In a servo's gear train this wheel turns at up to 1,050 rpm and passes 0.25 N·m at stall to the pinion that carries it. Heights count from the thrust face of that pinion's lower bush: the bush sits in a fixed hood 6.7 mm across, which ends at -0.15 and fills the axis below, while the pinion offers a toothed stub (10 teeth, module 0.3, shift +0.45, turned to 3.4 mm) from 0.25 to 2.05. The driving pinion, 8.7 mm away, has 13 teeth of module 0.3, shifted +0.6, between -3.75 and -1.45, for a reduction of about 3.4; on that same axis a 15 mm wheel turns below -3.75 and a 7.05 mm pinion above -1.1. Grease is present, and 20,000 are needed yearly.

The teeth must run beside the hood while the grip is above it, so the wheel is a hat. Its brim has 44 teeth, shifted -0.07 to suit the 8.7 mm centres, and a face of 1.7 mm. That leaves 0.5 mm to the wheel below and 0.45 mm to the pinion above.

The crown is 9.6 mm across and the whole part 5.3 mm high. A recess of 7.6 mm, 3.5 mm deep, clears the hood by 0.45 mm a side and leaves a 1 mm wall. Outside, the crown passes the 7.05 mm pinion with 0.37 mm to spare, so it can't grow much.

The 1.8 mm roof has a toothed hole that presses on the stub with 0.02 mm of interference. Teeth carry the torque, not friction. The steel is turned, broached and hobbed, then case-hardened for wear.

The part in build123d (millimetres):

```python
"""Second wheel. Its z = 0 is the brim's underside, at -3.25 from the bush's thrust face.

The heights in WHEEL_Z and SECOND_PINION count from the servo's base, where that thrust face lies at 29.8.
"""

import math
from build123d import *

EDGE = 0.3
STAGES = [(0.3, 9, 0.45, 49, -0.45, 0.05), (0.3, 13, 0.6, 44, -0.07, 0.03), (0.3, 10, 0.45, 47, 0.08, 0.025), (0.5, 11, 0.55, 32, -0.35, 0.02)]
PINIONS = [(module, teeth, shift, 0) for module, teeth, shift, *_ in STAGES]
WHEELS = [(module, *wheel) for module, _, _, *wheel in STAGES]
PRESSURE_ANGLE, ROOT_FILLET = 20, 0.3  # the fillet's least height, in modules
WHEEL_Z = [25.05, 26.55, 33.65, 28.7]  # underside of each stage's wheel
WHEEL_FACE = [1, 1.7, 2.8, 4.5]  # 0.45 or more between faces that pass each other; the gears float 0.2
SECOND_PINION = (2, 29.9, 6.7, 1.8, 3.4, 2.4)  # solid, with a journal at each end
COLLAR, STUB_PRESS = 0.15, 0.02  # the collars' height; on the diameter. The stub's teeth carry the torque
HAT_D, HAT_BORE, HAT_ROOF = 9.6, 7.6, 1.8  # the second wheel covers the motor hood
UP = (Align.CENTER, Align.CENTER, Align.MIN)


def polar(radius, degrees):
    return radius * math.cos(math.radians(degrees)), radius * math.sin(math.radians(degrees))


def tip_diameter(gear):
    module, teeth, shift, _ = gear
    return module * (teeth + 2 + 2 * shift)


def root_radius(gear):
    module, teeth, shift, _ = gear
    return module * (teeth / 2 - 1.25 + shift)


def flank(gear, tip_d=None, less=0.0):
    """One involute flank from the root fillet to the tip, as (radius, degrees from the tooth's middle); less thins the tooth."""
    module, teeth, shift, backlash = gear
    pressure, pitch = math.radians(PRESSURE_ANGLE), module * teeth / 2
    base = pitch * math.cos(pressure)
    start, tip = max(base, root_radius(gear) + ROOT_FILLET * module), ((tip_d or tip_diameter(gear)) - less) / 2
    thickness = module * (math.pi / 2 + 2 * shift * math.tan(pressure)) - backlash - less
    involute = lambda angle: math.tan(angle) - angle
    half = lambda r: math.degrees(thickness / 2 / pitch + involute(pressure) - involute(math.acos(min(base / r, 1))))
    return [(r, half(r)) for r in (start, (start + tip) / 2, tip)]


def gear_outline(gear):
    """An involute spur gear with round roots and one tooth on +x."""
    points, teeth = flank(gear), gear[1]
    (start, foot), (tip, _), step = points[0], points[-1], 360 / teeth
    rising, falling = ([polar(r, side * a) for r, a in points] for side in (-1, 1))
    with BuildLine(mode=Mode.PRIVATE) as tooth:
        ThreePointArc(*rising)
        ThreePointArc(rising[-1], (tip, 0), falling[-1])
        ThreePointArc(*falling)
        ThreePointArc(falling[0], polar(root_radius(gear), step / 2), polar(start, step - foot))
    outline = Face(Wire([edge.rotate(Axis.Z, k * step) for k in range(teeth) for edge in tooth.edges()]))
    return outline if outline.normal_at().Z > 0 else -outline


def stub_socket(pinion):
    """The corners of the toothed hole that grips a pinion's stub; it stays clear of the root fillets."""
    gear = PINIONS[pinion[0]]
    side, teeth = flank(gear, pinion[4], STUB_PRESS), gear[1]
    tooth = [*((r, -a) for r, a in side), (side[-1][0], 0), *side[::-1]]
    return [polar(r, k * 360 / teeth + a) for k in range(teeth) for r, a in tooth]


HAT_H = SECOND_PINION[1] + COLLAR + SECOND_PINION[3] - WHEEL_Z[1]

with BuildPart() as wheel:
    Cylinder(HAT_D / 2, HAT_H, align=UP)
    chamfer(wheel.edges().group_by(Axis.Z)[-1], EDGE)
    extrude(gear_outline(WHEELS[1]), WHEEL_FACE[1])
    Cylinder(HAT_BORE / 2, HAT_H - HAT_ROOF, align=UP, mode=Mode.SUBTRACT)
    with BuildSketch():
        Polygon(*stub_socket(SECOND_PINION), align=None)
    extrude(amount=HAT_H, mode=Mode.SUBTRACT)

result = wheel.part
```
